A mower's emergency stop button needs a surround that guides the hand to it and closes the rear of the top. Coordinates: x along the mower, ±y from its middle, z up, in mm.

- Button: 44 × 82, corners of 9, centred at x 211. Its lower edge is at z 253 and its top at 269; it moves down 4 and must never jam.
- Well: the panel lies in a recess 174 wide at z 244, ending at x 299 with 40 mm corners.
- Hinged cover in front: ends at x 146. Its top is at z 255 in the middle. Fingers must find its edge to open it.
- Top surface: runs on from the cover, to about z 248 in the middle at x 240.
- Floor: at z 223, with 3.5 mm screws from below at (162, 62) and (276, 56).
- Visible, in full sun and rain.
- 60,000 a year.

ASA keeps its colour in the sun, and injection moulding gives the curved surface, the opening and the bosses in one piece with a 3 mm wall, which thickens to as much as 3.8 mm where it rises round the button.

The button's edge must stay hidden, or grit and fingertips get under it. The panel therefore rises round it in a flared plinth to z 258. That covers the edge by 5 mm at rest, and the button still stands 7 mm proud when fully pressed. The opening leaves about 0.5 mm all round, so the button moves freely.

The panel's top starts about 1 mm behind the cover and keeps about 0.9 mm from the well's walls, enough for moulding errors without rubbing. At its front edge a notch 85 mm wide and 1.4 mm deep exposes the cover's edge to the fingers. It leaves 1.6 mm of wall.

Four bosses reach down to the floor at z 223 and take the screws from below. No screw head shows, and a hand that strikes beside the button pushes straight onto the floor.

CAD program (FreeCAD, mm):

```python
"""Stop panel."""

import math
import FreeCAD as App
import Part
from FreeCAD import Vector

SIDES = (-1, 1)
WALL = 3
SEAM = 0.5
DRAFT, FIT_DRAFT = 0.6, 0.52                 # degrees, on bosses, ribs and hidden walls, and in seats and bores
PILOT = {2.2: 1.9, 2.9: 2.3, 3.5: 2.8, 4.2: 3.3}    # cored holes for thread-forming screws
BOSS = {2.2: 4.6, 2.9: 6, 3.5: 7.2, 4.2: 8.4}
CROWN = ((0, 45, 86, 130), (
    (-145, 235, 235, 234, 231), (-105, 241, 240, 238, 233), (-55, 248, 246, 242, 234), (20, 254, 251, 243, 233),
    (145, 255, 251, 244, 233), (240, 248, 246, 241, 233), (300, 241, 240, 237, 232), (345, 236, 235, 233, 229)))
WELL_X, WELL_Y, CONSOLE = (-58, 299), 87, 220
COVER_X = (-52, 146)
STOP_PANEL_SCREWS = [(162, 62), (276, 56)]
STOP_X = 211
STOP_SIZE = (44, 82)
PLINTH_TOP = 258


def pairs(points):
    """Each point and its mirror image in y."""
    return [(x, side * y) for x, y in points for side in SIDES]


def whole(half):
    """The corners (x, y, radius) of a symmetric outline, from those with y > 0, listed from the front."""
    return [(x, -y, r) for x, y, r in half] + half[::-1]


def rect(x0, x1, y0, y1, r):
    return [(x0, y0, r), (x1, y0, r), (x1, y1, r), (x0, y1, r)]


def panel(x, size, r):
    return rect(x - size[0] / 2, x + size[0] / 2, -size[1] / 2, size[1] / 2, r)


def outline(points, z, grow=0.0):
    """A wire at height z from the anticlockwise corners (x, y, radius) of a rectangle, moved outward by grow."""
    spots, runs = [Vector(x, y, z) for x, y, r in points], []
    for k, point in enumerate(points):
        come = (spots[k] - spots[k - 1]).normalize()
        go = (spots[(k + 1) % len(spots)] - spots[k]).normalize()
        out = come - go
        tip = spots[k] + out * grow
        r = max(point[2] + grow, 0.8)
        middle = tip - out * (r * (1 - math.sqrt(0.5)))
        runs.append((tip - come * r, middle, tip + go * r))
    edges = []
    for run, after in zip(runs, runs[1:] + runs[:1]):
        edges.append(Part.Arc(*run).toShape())
        edges.append(Part.LineSegment(run[-1], after[0]).toShape())
    return Part.Wire(edges)


def prism(points, z0, z1, draft=DRAFT, grow=0.0):
    """A solid on an outline from z0, where it has its size, to z1; it narrows by draft on the way, or widens if that is negative."""
    foot = outline(points, z0, grow)
    top = outline(points, z1, grow - abs(z1 - z0) * math.tan(math.radians(draft)))
    return Part.makeLoft([foot, top], True, True)


def post(point, d, z0, z1, draft):
    """An upright cone of diameter d at z0, which narrows by draft toward z1."""
    run = z1 - z0
    return Part.makeCone(d / 2, d / 2 - run * math.tan(math.radians(draft)), run, Vector(point[0], point[1], z0))


def boss(point, screw, mouth, root):
    return post(point, BOSS[screw], mouth, root, -DRAFT)


def pilot(point, screw, mouth, bottom):
    return post(point, PILOT[screw], mouth, bottom, FIT_DRAFT)


def eased(knots, values, t):
    """The value at t of a smooth curve through the given ones, which never overshoots them."""
    rates = [(b - a) / (v - u) for a, b, u, v in zip(values, values[1:], knots, knots[1:])]
    slopes = [rates[0], *(2 * p * q / (p + q) if p * q > 0 else 0 for p, q in zip(rates, rates[1:])), rates[-1]]
    k = min(max(sum(knot <= t for knot in knots) - 1, 0), len(knots) - 2)
    step = knots[k + 1] - knots[k]
    s = (t - knots[k]) / step
    return (1 + 2 * s) * (1 - s) ** 2 * values[k] + s * (1 - s) ** 2 * step * slopes[k] + s * s * (3 - 2 * s) * values[k + 1] + s * s * (s - 1) * step * slopes[k + 1]


def spaced(first, last, count):
    return [first + (last - first) * k / (count - 1) for k in range(count)]


def height(roof, x, y):
    across, rows = roof
    heights = [eased([row[0] for row in rows], [row[k + 1] for row in rows], x) for k in range(len(across))]
    return eased([-across[1], *across], [heights[1], *heights], abs(y))


def under(roof, wall=0.0):
    """All that lies more than wall under a roof."""
    across, rows = roof
    sections, edge, foot = [], across[-1] + 0.3 * wall, 40 - wall
    for x in spaced(rows[0][0] - 0.3 * wall, rows[-1][0] + 0.3 * wall, 22):
        line = []
        for y in spaced(-edge, edge, 15):
            z = height(roof, x, y)
            slant = math.hypot(1, height(roof, x + 1, y) - z, height(roof, x, abs(y) + 1) - z)
            line.append(Vector(x, y, z - wall * slant))
        curve = Part.BSplineCurve()
        curve.interpolate(Points=line, Parameters=[float(k) for k in range(15)])
        base = [line[-1], Vector(x, edge, foot), Vector(x, -edge, foot), line[0]]
        sections.append(Part.Wire([curve.toShape(), *(Part.LineSegment(a, b).toShape() for a, b in zip(base, base[1:]))]))
    return Part.makeLoft(sections, True, False, False, 8)


def ceiling(roof, x, y):
    """What lies below the middle of a roof's wall near x, y; it trims a boss that hangs there."""
    z = height(roof, x, y)
    up = Vector(z - height(roof, x + 1, y), (height(roof, x, y - 1) - height(roof, x, y + 1)) / 2, 1).normalize()
    place = App.Placement(Vector(x, y, z) - up * (WALL / 2), App.Rotation(Vector(0, 0, 1), up))
    return Part.makeBox(120, 120, 100, Vector(-60, -60, -100)).transformed(place.toMatrix())


def plinth(wall=0.0):
    levels = [(237, 27), (244.5, 14.5), (251, 7), (PLINTH_TOP, 3)]
    rings = [outline(panel(STOP_X, STOP_SIZE, 9), z - wall, grow - 0.8 * wall) for z, grow in levels]
    return Part.makeLoft(rings, True, False, False, 8)


stop_panel = prism(whole([(COVER_X[1] + SEAM, WELL_Y - 0.7, 1), (WELL_X[1] - 0.7, WELL_Y - 0.7, 39)]), 232, 262, 1).common(under(CROWN))
stop_panel = stop_panel.fuse(plinth())
stop_panel = stop_panel.cut(under(CROWN, WALL))
stop_panel = stop_panel.cut(plinth(WALL))
stop_panel = stop_panel.cut(prism(panel(STOP_X, STOP_SIZE, 9), PLINTH_TOP - 6, PLINTH_TOP + 1, 1, 0.5))
# A finger notch behind the black cover
stop_panel = stop_panel.cut(prism(rect(COVER_X[1] - 5, COVER_X[1] + 7, -42, 42, 5), 240, 262, -2).cut(under(CROWN, 1.4)))
stop_panel = stop_panel.fuse([boss(p, 3.5, CONSOLE + WALL, 255).common(ceiling(CROWN, *p)) for p in pairs(STOP_PANEL_SCREWS)])
stop_panel = stop_panel.removeSplitter()
stop_panel = stop_panel.cut([pilot(p, 3.5, CONSOLE + WALL, height(CROWN, *p) - WALL + 0.5) for p in pairs(STOP_PANEL_SCREWS)])

result = stop_panel
Part.show(result)
```
